Up to three upright boards hang in an open-topped rack and could jump out when the unit travels by van: at 5 g each pushes up with 15 N. Stop them with something that one M4 screw releases.

The screw's thread is in the rack's front wall, which is 1.5 mm thick and ends 12 mm above the screw. Seen from the front, with the screw as datum, the 1.6 mm boards stand at x -20, -6.5 and 7. Their top edges lie 1.5 above the screw and run back from 2 mm behind the wall's outer face. They are 288 long there, and the boards' ends stand in upright guides 127 long, with 1 mm of play in all. The lid of the case leaves 61 mm above the screw. 2,000 a year.

The part has to climb over the wall and come down on the boards, so it is a hook of 1.5 mm steel with two bends. Its leg lies on the wall's outer face, its top passes 2 mm over the wall's edge, and its lip comes down 32 behind, 1 mm short of the boards. That gap keeps it from pressing on them. It holds only the front of each board: the rear can rise about 3 mm before the board wedges in its guides.

It is 36 wide and set 6 to the left of the screw, so it spans x -24 to 12 and covers all three boards.

Three boards push up with 45 N at a lever of about 33 mm. At the screw hole, where 31.5 mm of width is left, that gives 45 × 33 / (31.5 × 1.5² / 6) = 126 N/mm², under the 140 at which soft sheet steel may start to yield. A narrower hook would have nothing in hand. It is laser-cut, tumbled, bent and zinc-plated.

CAD program (FreeCAD, mm):

```python
"""Card retainer. Its lip comes down over boards that hang in the rack by ears, SUPPLY_EAR in size; its origin is its screw."""

import FreeCAD as App
import Part
from FreeCAD import Vector

T = 1.5
BEND_R = 2
CLEAR = {3: 3.4, 4: 4.5, 5: 5.5}
RACK_H = 225
RACK_GUIDE_L = 127
RACK_GUIDE_Z = 140
RACK_SCREW_X = 33
RETAINER_X, RETAINER_W, RETAINER_L, RETAINER_HOLE = 27, 36, 32, 12
SUPPLY_EAR = (288, 11)

top = RETAINER_HOLE + BEND_R + T / 2
lip = RACK_GUIDE_Z + RACK_GUIDE_L / 2 + SUPPLY_EAR[1] + 1 - (RACK_H - RETAINER_HOLE)


def bend_edges(shape, z):
    """The edges along X at height z."""
    return [
        e for e in shape.Edges
        if abs(e.tangentAt(e.FirstParameter).x) > 0.99 and abs(e.CenterOfMass.z - z) < 1e-4
    ]


x0 = RETAINER_X - RACK_SCREW_X - RETAINER_W / 2
profile = [
    (-T, -10),
    (-T, top + T / 2),
    (RETAINER_L + T / 2, top + T / 2),
    (RETAINER_L + T / 2, lip),
    (RETAINER_L - T / 2, lip),
    (RETAINER_L - T / 2, top - T / 2),
    (0, top - T / 2),
    (0, -10),
]
outline = Part.makePolygon([Vector(x0, y, z) for y, z in profile + profile[:1]])
retainer = Part.Face(outline).extrude(Vector(RETAINER_W, 0, 0))

# the bends, inside and outside
retainer = retainer.makeFillet(BEND_R, bend_edges(retainer, top - T / 2))
retainer = retainer.makeFillet(BEND_R + T, bend_edges(retainer, top + T / 2))

screw_hole = Part.makeCylinder(CLEAR[4] / 2, 4 * T, Vector(0, -2 * T, 0), Vector(0, 1, 0))
result = retainer.cut(screw_hole)
Part.show(result)
```
